The side covering of a small motorbike's seat; 1,000 a year, sewn and fitted by an upholsterer.

What it goes round: a cushion on a board, 220 × 178 mm at the base with 22 mm corners. The sides lean in by only 0.8°.

What it joins:
- At the top, a separate panel that covers the cushion's crown. The seam is 92 mm above the board's underside; the panel's edge hangs 6 mm down inside, and 4 mm piping is caught in the seam.
- At the bottom, the board's underside, which has a rebate 1 mm deep and 18 mm wide all round. The covering is stapled there and must lie flush.

What it meets: rain, sun, mud, and trouser legs rubbing on the sides. Any closing seam should be out of the rider's way.

With sides this close to upright, a straight strip fits without darts: over the 80 mm above the board the cushion draws in by only about 1 mm. The band can therefore be die-cut flat from a roll and needs no forming.

The material is vinyl-coated cloth, 1 mm thick. It sheds water, wipes clean, sews and staples, and fills the board's rebate exactly.

The strip goes once round, about 760 mm, and closes with one upright seam in the middle of the back, away from the rider's legs. A strip cut to that length would come up short by the cloth in the seam, so it has 10 mm more at each end, about 780 mm in all. This cloth is folded back flat against the band's inside, where the cushion gives way to it. It runs only from the board's top, at 12 mm, to the panel's edge, at 86 mm. Lower down it would lie double, push the band out by 1 mm at the board's hard edge, and stand 1 mm proud of the rebate in the flap; there the two ends only butt, and a staple set across them under the board holds both. At the top they butt over the panel's edge and are sewn to it. The strip's top edge is at 92 mm, where the panel and piping are sewn in.

At the bottom four flaps turn under the board and reach 17 mm in from its edge, inside the 18 mm rebate. They run only along the straight sides, 174 mm long at the flanks and 132 mm at front and back. The corners are left open, because cloth folded round a 22 mm corner would bunch up and stand proud of the rebate.

CAD program (FreeCAD, mm):

```python
"""Seat band. A flat strip round the sides, closed at the back; its four flaps are stapled under the board."""

import math

import FreeCAD as App
import Part
from FreeCAD import Vector

SEAT_L = 220
SEAT_W = 178
SEAT_H = 108
SEAT_CORNER = 22
BOARD_T = 12
COVER_T = 1
HEM = 17
SEAM_Z = 92
SEAM_LAP = 6
SEAM_ALLOWANCE = 10
BAND_GAP = 0.2

low = 2 * COVER_T


def rounded_block(length, width, radius):
    block = Part.makeBox(length, width, SEAM_Z - low, Vector(-length / 2, -width / 2, low))
    uprights = [e for e in block.Edges if abs(e.tangentAt(e.FirstParameter).z) > 0.5]
    return block.makeFillet(radius, uprights)


inside = rounded_block(SEAT_L, SEAT_W, SEAT_CORNER)
band = rounded_block(SEAT_L + 2 * COVER_T, SEAT_W + 2 * COVER_T, SEAT_CORNER + COVER_T).cut(inside)

flaps = []
for turn, out, side in ((0, SEAT_L, SEAT_W), (90, SEAT_W, SEAT_L), (180, SEAT_L, SEAT_W), (270, SEAT_W, SEAT_L)):
    half = side / 2 - SEAT_CORNER - COVER_T
    bend = out / 2 - COVER_T
    hem = out / 2 - HEM
    c = math.sqrt(0.5)

    inner_top = Vector(out / 2, -half, low)
    inner_mid = Vector(bend + COVER_T * c, -half, low - COVER_T * c)
    inner_end = Vector(bend, -half, COVER_T)
    hem_top = Vector(hem, -half, COVER_T)
    hem_bottom = Vector(hem, -half, 0)
    outer_end = Vector(bend, -half, 0)
    outer_mid = Vector(bend + 2 * COVER_T * c, -half, low - 2 * COVER_T * c)
    outer_top = Vector(out / 2 + COVER_T, -half, low)

    profile = Part.Wire([
        Part.Arc(inner_top, inner_mid, inner_end).toShape(),
        Part.LineSegment(inner_end, hem_top).toShape(),
        Part.LineSegment(hem_top, hem_bottom).toShape(),
        Part.LineSegment(hem_bottom, outer_end).toShape(),
        Part.Arc(outer_end, outer_mid, outer_top).toShape(),
        Part.LineSegment(outer_top, inner_top).toShape(),
    ])
    flap = Part.Face(profile).extrude(Vector(0, 2 * half, 0))
    flaps.append(flap.rotated(Vector(0, 0, 0), Vector(0, 0, 1), turn))

# cloth for the back seam, folded back against the inside, between the board's top and the panel's edge
allowance_w = 2 * SEAM_ALLOWANCE + BAND_GAP
allowance = Part.makeBox(
    COVER_T, allowance_w, SEAM_Z - SEAM_LAP - BOARD_T, Vector(-SEAT_L / 2, -allowance_w / 2, BOARD_T)
)
band = band.multiFuse(flaps + [allowance])

# the back seam parts the two ends
seam = Part.makeBox(4 * HEM, BAND_GAP, 2 * SEAT_H, Vector(-SEAT_L / 2 - 2 * HEM, -BAND_GAP / 2, -SEAT_H))

result = band.cut(seam).removeSplitter()
Part.show(result)
```
